If a robot's waist runs away, a slider is driven along a bar and crushes a steel tube against an end support. Please design the piece that carries that bar and takes the blow.

Datum is the flat machined face it stands on; the base under it is 690 mm long in the bar's direction. Keep within 78 mm either side of the bar's line, and below 105 mm, where an arm sweeps over. From 55 mm up, a reducer's round flange comes within 50 mm of that line on one side, at mid-length. The bar is 40 mm in diameter, with its axis 70 above the face. The slider is 100 long and 80 wide and moves 79 each way from the middle. Its flat foot hangs 41.5 below the bar's axis and must be kept from rolling. A crush tube, 60 mm in diameter and 150 long, stands beyond each end of the travel. In a blow it folds by up to 108 mm, and the slider follows it. Either tube pushes outward with 115 kN along the bar. Indoors, dusty; 300 a year.

Slider, travel and tube add up to 50 + 79 + 150 = 279 mm from the middle, so that is where each ear starts. With ears 40 mm thick the cradle is 638 mm long.

One piece of S355 avoids a weld at the ear's root, where 115 kN x 45 mm over a 120 x 40 section gives about 160 MPa. I flame-cut the profile from 120 mm plate, then mill the underside and the slider's way. The ears stand 100 mm high, 5 under the sweeping arm, and the floor is 25 mm thick. Beside the ear it takes an estimated 250 MPa, as the screws hold the tipping ear down from 20 mm away.

The way is raised to 28 mm and is 270 long. It lies 0.5 mm under the slider's foot through the 79 mm of free travel and stops it rolling. As a tube folds, the slider leaves the way only in the last 2 mm of the 108; there the floor, 3.5 mm under its foot, stops the roll at about 5 degrees. The bar passes through 40.5 mm holes and is held by a cross screw in each ear.

Of two 20 mm pin holes, 400 apart, one is for a round pin that takes the thrust, the other for a relieved pin that squares the cradle. Four M16 screws hold it down.

CAD program (CadQuery, mm):

```python
"""Stop cradle, drawn as it is cut from the plate: x runs along the bar from mid-length, y up from the machined face, z across from the bar's line."""

import math
import cadquery as cq


def polar(r, angle, about=(0, 0)):
    return about[0] + r * math.cos(math.radians(angle)), about[1] + r * math.sin(math.radians(angle))


def ring(count, r, start=0, about=(0, 0)):
    return [polar(r, start + 360 * k / count, about) for k in range(count)]


def grid(dx, dy, about=(0, 0)):
    return [(about[0] + i * dx / 2, about[1] + j * dy / 2) for i, j in ((-1, -1), (1, -1), (1, 1), (-1, 1))]


class Thread:
    def __init__(self, pitch, core, clear, head, key, sink):
        self.pitch, self.core, self.clear = pitch, core, clear
        self.head, self.key, self.sink = head, key, sink


M = {3: Thread(0.5, 2.5, 3.4, 5.5, 2.5, 6.5), 4: Thread(0.7, 3.3, 4.5, 7, 3, 8), 6: Thread(1, 5, 6.6, 10, 5, 11), 8: Thread(1.25, 6.8, 9, 13, 6, 15),
     10: Thread(1.5, 8.5, 11, 16, 8, 18), 12: Thread(1.75, 10.2, 13.5, 18, 10, 20), 16: Thread(2, 14, 17.5, 24, 14, 26), 20: Thread(2.5, 17.5, 22, 30, 17, 33),
     24: Thread(3, 21, 26, 36, 19, 40)}
SLIDER_L = 100
SLIDER_TRAVEL = 79
STOP_BAR_HOLE = 40.5
STOP_BAR_Z = 70
STOP_TUBE = (60, 3, 150)
EAR_Y, EAR_T = SLIDER_TRAVEL + SLIDER_L / 2 + STOP_TUBE[2], 40
CRADLE_L = 2 * (EAR_Y + EAR_T)
CRADLE_W = 120
CRADLE_H = 100
CRADLE_FLOOR = 25
CRADLE_WAY = (270, 28)
CRADLE_BOLTS = grid(90, 2 * EAR_Y - 40)
CRADLE_DOWELS = ring(2, 200, 90)
CRADLE_DOWEL = (20, 50)


def cradle_outline():
    """The corners of the right half, as (x, y, radius)."""
    way, top = CRADLE_WAY[0] / 2, CRADLE_WAY[1]
    return [(CRADLE_L / 2, 0, 0), (CRADLE_L / 2, CRADLE_H, 5), (EAR_Y, CRADLE_H, 3), (EAR_Y, CRADLE_FLOOR, 5), (way, CRADLE_FLOOR, 2), (way, top, 0)]


STOP_BAR_SCREWS = ring(2, EAR_Y + EAR_T / 2, 0, (0, STOP_BAR_Z))


def mirrored(points):
    return points + [(-x, y, r) for x, y, r in reversed(points)]


cradle = (
    cq.Workplane("XY")
    .polyline([(x, y) for x, y, r in mirrored(cradle_outline())])
    .close()
    .extrude(CRADLE_W / 2, both=True)
)
for x, y, r in cradle_outline():
    if r:
        cradle = (
            cradle.edges("|Z")
            .filter(lambda e: math.hypot(abs(e.Center().x) - x, e.Center().y - y) < 0.1)
            .fillet(r)
        )

cradle = cradle.cut(
    cq.Workplane("YZ").center(STOP_BAR_Z, 0).circle(STOP_BAR_HOLE / 2).extrude(CRADLE_L / 2, both=True)
)
for points, d in ((CRADLE_BOLTS, M[16].clear), (CRADLE_DOWELS, CRADLE_DOWEL[0])):
    cradle = cradle.cut(
        cq.Workplane("XZ", origin=(0, CRADLE_FLOOR, 0))
        .pushPoints([(y, x) for x, y in points])
        .circle(d / 2)
        .extrude(CRADLE_FLOOR)
    )
cradle = cradle.cut(
    cq.Workplane("XY").pushPoints(STOP_BAR_SCREWS).circle(M[12].clear / 2).extrude(-CRADLE_W / 2)
)

result = cradle
```
